- Carries the maker's data, serial number and ratings of a vacuum valve, readable from one side.
- It is glued to a stainless tube, 50.8 mm outside.
- Datum: the tube's axis, and the top of the ring at the tube's foot (height 0).
- Keep clear of: screw heads up to height 6 mm; a 9.5 mm hole whose lower edge is at 58 mm; a 10 mm wide slot along the whole height, through which a moving wire passes.
- Text needs a field of about 40 × 50 mm.
- Hands pass close by when the screws are tightened, so nothing may snag.
- No load; indoor use, sometimes warm from bake-out.
- 400 a year.

The plate has to follow the tube, so it must roll easily and keep its curve. I choose 3003-H14 aluminium sheet, 0.5 mm thick. It is laser-cut flat, rolled and tumbled to take off the burr.

Its inside radius is 25.4 mm, the tube's own, so it lies flat on the metal and the edges do not lift.

It is 44 mm high, which fits between the screw heads and the hole with 8 mm to share. Round the tube it spans 124°, or π × 51.3 × 124 / 360 = 56 mm of developed length. That holds the text field with a margin, and leaves 236° of the tube free for the slot.

The corners are rounded 3 mm, so that they neither catch a sleeve nor start to peel.

CAD program (CadQuery, mm):

```python
"""Nameplate. The origin is on the tube's axis at the plate's mid-height, 30 mm above the top of the ring."""

import cadquery as cq

PIPE_D = 50.8
NAMEPLATE_W = 44
NAMEPLATE_ARC = 124
NAMEPLATE_T = 0.5
NAMEPLATE_R = 3

plate = (
    cq.Workplane("XZ")
    .center((PIPE_D + NAMEPLATE_T) / 2, 0)
    .rect(NAMEPLATE_T, NAMEPLATE_W)
    .revolve(
        NAMEPLATE_ARC,
        (-(PIPE_D + NAMEPLATE_T) / 2, 0, 0),
        (-(PIPE_D + NAMEPLATE_T) / 2, 1, 0),
    )
    .rotate((0, 0, 0), (0, 0, 1), -NAMEPLATE_ARC / 2)
)
# round the four corners, along the short edges through the thickness
plate = plate.edges().filter(lambda e: e.Length() < 2 * NAMEPLATE_T).fillet(NAMEPLATE_R)

result = plate
```
